Under the front of a robot's deck a wooden bar rocks about a lengthwise axis and levels the body. Please design what it hangs from. Three a year, outdoors in dry weather.

The pivot is a bought shoulder screw, 10 x 20 mm, with an M8 thread 13 mm long. It comes from the front, and its shoulder must seat on your part. Take that seat and the pivot's axis as datum.

The deck's underside is 61 mm above the axis. It has two 4.5 mm holes, 8 mm behind the seat and 8 mm to each side, for M4 x 16 screws through its 4 mm.

The bar's middle runs 10 mm in front of the seat. At worst it loads the pivot with 190 N downward and 115 N forward together, or with both reversed.

The part is a short post between a thread and a deck. I mill it 16 mm thick from a slightly thicker block of 6061, with seat, outline and pivot thread in one set-up. That keeps the seat square to the screw.

The M8 thread goes right through the 16 mm, more than the screw's 13 mm, so the shoulder always seats. The foot is rounded to 14 mm radius round the pivot, and the sides run up 28 mm apart to the deck.

The lengthwise force is the harder one. It gives 115 N x 61 mm = 7 N m at the deck, and the bar's overhang takes off 190 N x 18 mm = 3.4 N m. The two screws resist the rest over half the thickness and share the downward pull: 3.6 / 0.008 / 2 + 95 = 320 N each. Their M4 threads are 14 mm deep, and 12 mm of screw enters them.

The part in build123d (millimetres):

```python
"""Crossbar hanger. z runs forward along the pivot's axis from the rear face, so the seat is at z = 16; y is up."""

import math
from build123d import *

PITCH = {2: 0.4, 2.5: 0.45, 3: 0.5, 4: 0.7, 5: 0.8, 6: 1, 8: 1.25, 12: 1.75, 16: 1}
CORE = {2: 1.6, 2.5: 2.05, 3: 2.5, 4: 3.3, 5: 4.2, 6: 5, 8: 6.8, 12: 10.2}
DRILL_POINT = 140
SHEET = 4
LOW_Z = 225
BLOCK_THREAD = 14
BAR_Z = 160
HANGER_T = 16
HANGER_HALF = 14
HANGER_SCREW_Y = 8


def polar(r, angle, centre=(0, 0)):
    return (centre[0] + r * math.cos(math.radians(angle)), centre[1] + r * math.sin(math.radians(angle)))


def symmetric(half):
    return half + [(-x, y, r) for x, y, r in reversed(half) if x]


def wrap(circles):
    """For each circle: where a taut line round them all meets it, where it leaves, and the circle."""
    lines = []
    for (x0, y0, r0), (x1, y1, r1) in zip(circles, circles[1:] + circles[:1]):
        out = math.degrees(math.atan2(y1 - y0, x1 - x0) - math.acos((r0 - r1) / math.hypot(x1 - x0, y1 - y0)))
        lines.append((polar(r0, out, (x0, y0)), polar(r1, out, (x1, y1))))
    return [(lines[k - 1][1], lines[k][0], circle) for k, circle in enumerate(circles)]


def outline(circles, plane=Plane.XY):
    arcs = wrap(circles)
    with BuildSketch(plane) as sketch:
        with BuildLine():
            for k, (meets, leaves, (x, y, r)) in enumerate(arcs):
                Line(arcs[k - 1][1], meets)
                if r:
                    TangentArc(meets, leaves, tangent=Vector(meets) - Vector(arcs[k - 1][1]))
        make_face()
    return sketch.sketch


def broken(points):
    """A turned profile (r, z) in which a third number chamfers that corner."""
    out = []
    for k, (r, z, *size) in enumerate(points):
        for r1, z1, *_ in (points[k - 1], points[(k + 1) % len(points)]) if size else ():
            f = size[0] / math.hypot(r1 - r, z1 - z)
            out.append((r + (r1 - r) * f, z + (z1 - z) * f))
        out += [] if size else [(r, z)]
    return out


def section(points):
    with BuildSketch(Plane.XZ) as sketch:
        with BuildLine():
            Polyline(*broken(points), close=True)
        make_face()
    return sketch.sketch


def point_of(d):
    return d / 2 / math.tan(math.radians(DRILL_POINT / 2))


def core_depth(d, thread):
    return thread + 3 * PITCH[d]


def tapped(d, thread):
    """The room of a blind tapped hole below z = 0."""
    r, depth = CORE[d] / 2, core_depth(d, thread)
    with BuildPart() as hole:
        revolve(section([(0, 0), (d / 2, 0), (d / 2, -thread), (r, -thread), (r, -depth), (0, -depth - point_of(2 * r))]), Axis.Z)
    return hole.part


def facing(origin, way):
    return Plane(origin, z_dir=way).location


HANGER = symmetric([(0, 0, HANGER_HALF), (HANGER_HALF - 1, LOW_Z - SHEET - BAR_Z - 1, 1)])

with BuildPart() as hanger:
    extrude(outline(HANGER), HANGER_T)
    Hole(8 / 2)
    with Locations(*[facing((s * HANGER_SCREW_Y, LOW_Z - SHEET - BAR_Z, HANGER_T / 2), (0, 1, 0)) for s in (-1, 1)]):
        add(tapped(4, BLOCK_THREAD), mode=Mode.SUBTRACT)

result = hanger.part
```
